Please design the seal between the connector plate and the tail wall of an outdoor vehicle. The joint must be IP67 and is opened whenever the motor controllers behind it need service.

Take the middle of the plate as the datum. The plate is 520 x 200 mm with 8 mm corners. The wall has a window of 470 x 150 mm with 10 mm corners, on the same centre. Twelve M5 screws pass through the joint: at x = 0, ±124 and ±248 with y = ±87, and at x = ±248 with y = 0. Round each screw stands a steel spacer ring, 11 mm in diameter and 2 mm high, which sets the gap. Plate and wall are sheet metal, 5 mm thick and not machined. Quantity: 40 a year.

The faces are unmachined sheet, so the seal has to follow some unevenness at low force. A solid rubber sheet would bow the plate between screws that are up to 124 mm apart. I choose closed-cell EPDM sponge, 3 mm thick. The rings stop it at 2 mm, a squeeze of one third.

The outline follows the plate and the opening follows the window, which gives a band 25 mm wide. The twelve holes are 11.5 mm, so that the rings drop in without pinching the foam. At the narrowest place 6.25 mm of sponge remains beside a hole. The piece is laser cut, which needs no die for 40 a year.

The part in OpenSCAD (millimetres):

```openscad
// Port gasket.

$fn = 96;

FOAM_T = 3;
LIMITER_HOLE = 11.5;
PORT_PLATE = [520, 200];
PORT_WINDOW = [470, 150];
PORT_SCREWS = concat(
    [for (x = [-248, -124, 0, 124, 248], y = [-87, 87]) [x, y]],
    [[-248, 0], [248, 0]]
);
eps = 0.01;

module rounded_rectangle(size, r) {
    offset(r = r)
        square([size[0] - 2 * r, size[1] - 2 * r], center = true);
}

module gasket() {
    difference() {
        linear_extrude(height = FOAM_T)
            difference() {
                rounded_rectangle(PORT_PLATE, 8);
                rounded_rectangle(PORT_WINDOW, 10);
            }
        for (p = PORT_SCREWS)
            translate([p[0], p[1], -eps])
                cylinder(h = FOAM_T + 2 * eps, d = LIMITER_HOLE);
    }
}

gasket();
```
